A thin steel strip covers the slot in a camera slider's rail. It rises inside the moving carriage and has to lie flat again where the carriage ends. A guide at each end sees to that. Heights are from the screw axis, lengths from the carriage's end face.

- Strip: 14 × 0.2 mm, top at 29.9 mm when seated, coming down from 34.2 mm, which it leaves 50 mm inside. Magnets draw it down over the last half millimetre.
- Rail top: 30 mm. The guide must never carry load onto it.
- Pocket in the carriage: 15 mm wide, 12 mm long, open below and at the end, roof at 40 mm, inner corners 4.5 mm in radius. Its inner wall reaches down to 37 mm; below that a channel of the same width runs on inward, and the strip comes through it.
- A 4 mm end plate closes the pocket. Its opening is 13.4 mm wide and reaches up to 32.7 mm. Beside the opening the plate's underside is at 30.5 mm.
- The strip must not catch on that plate.
- Sliding at 140 mm/s, in dust.
- 80 a year.

The strip slides under this piece all day, so acetal suits it: it runs dry and spares the steel. At 80 a year it is milled from plate.

The body fills the pocket, 14.8 mm wide and 9.6 mm high, with 4.5 mm inner corners to match. Over the 4 mm next to the end face it narrows to the lip's 12 mm. Its sole lies at 30.4 mm. That clears the rail by 0.4 mm, so no load reaches it, and leaves the strip 0.5 mm to drop, which the magnets manage.

A 2 mm bevel takes off the square inner edge, which would scrape the falling strip. But the strip falls only 3.8 mm over 40 mm, at under 10 degrees, and the bevel stands at 45. So the strip rides on the bevel's lower edge, which would scrape it too if it were left sharp. That edge is rounded to a 2 mm radius, and the strip runs onto the round at a tangent. At the other end a lip, 12 mm wide and 1.6 mm high, runs out under the end plate and 1 mm beyond it. The strip is wider than the plate's opening, and the lip keeps it 0.1 mm below the plate's underside. The plate's screws have 0.3 mm of play, so it is set flush with the carriage's top before they are tightened.

Above the lip the body stops at the carriage's end face. The plate shuts it in there, and the strip's spring presses it up against the pocket's roof, with at least 0.3 N against a weight of 0.02 N. It needs no screw.

CAD program (OpenSCAD, mm):

```openscad
// Deflector. Lays the cover strip back over its bed; y = 0 is the end of the carriage, +y runs into it, and z = 0 is the sole, 30.4 above the screw axis.

$fn = 96;

RAIL = 60;
TOP = RAIL / 2;
YOKE_TOP = 39;
SADDLE_W = 15;
SHIM_T = 1;
POCKET_TOP = YOKE_TOP + SHIM_T;
POCKET_R = 4.5;
DEFLECTOR_L = 12;
DEFLECTOR_LOW = TOP + 0.4;  // its sole clears rail and strip, so no load reaches it; the magnets draw the strip down the rest of the way
DEFLECTOR_NOSE = 2;
NOSE_R = 2;  // rounds the bevel's lower edge, on which the strip rides
END_T = 4;
LIP_W = 12;
LIP_H = 1.6;
LIP_L = END_T + 1;

eps = 0.01;
height = POCKET_TOP - DEFLECTOR_LOW;

function unit(v) = v / norm(v);

// Points of the arc that rounds a corner.
function fillet_points(before, corner, after, radius) =
    let (
        u = unit(before - corner),
        v = unit(after - corner),
        half = acos(u * v) / 2,
        centre = corner + unit(u + v) * radius / sin(half),
        start = corner + u * radius / tan(half) - centre,
        from = atan2(start.y, start.x),
        sweep = sign(cross(-u, v)) * (180 - 2 * half),
        steps = ceil($fn * abs(sweep) / 360)
    )
    [for (i = [0 : steps])
        let (a = from + sweep * i / steps)
        centre + radius * [cos(a), sin(a)]];

// A face from corners [u, v, radius]; radius 0 leaves the corner sharp.
module outline(corners) {
    n = len(corners);
    spots = [for (c = corners) [c[0], c[1]]];
    polygon([for (k = [0 : n - 1])
        each corners[k][2] > 0
            ? fillet_points(spots[(k + n - 1) % n], spots[k], spots[(k + 1) % n], corners[k][2])
            : [spots[k]]]);
}

function both_sides(half) = concat(
    half,
    [for (k = [len(half) - 1 : -1 : 0]) [-half[k][0], half[k][1], half[k][2]]]
);

module deflector_section() {
    outline(both_sides([
        [LIP_W / 2, -LIP_L, 1],
        [LIP_W / 2, 1, POCKET_R],
        [SADDLE_W / 2 - 0.1, 4, 0],
        [SADDLE_W / 2 - 0.1, DEFLECTOR_L - 0.1, POCKET_R]
    ]));
}

// Side view (y, z): the lip, the sole and the bevelled nose.
module deflector_profile() {
    outline([
        [-LIP_L - eps, 0, 0],
        [DEFLECTOR_L - 0.1 - DEFLECTOR_NOSE, 0, NOSE_R],
        [DEFLECTOR_L, DEFLECTOR_NOSE + 0.1, 0],
        [DEFLECTOR_L, height, 0],
        [0, height, 0],
        [0, LIP_H, 0],
        [-LIP_L - eps, LIP_H, 0]
    ]);
}

module deflector() {
    intersection() {
        translate([0, 0, -eps])
            linear_extrude(height + 2 * eps)
                deflector_section();
        rotate([90, 0, 90])
            linear_extrude(2 * SADDLE_W, center = true)
                deflector_profile();
    }
}

deflector();
```
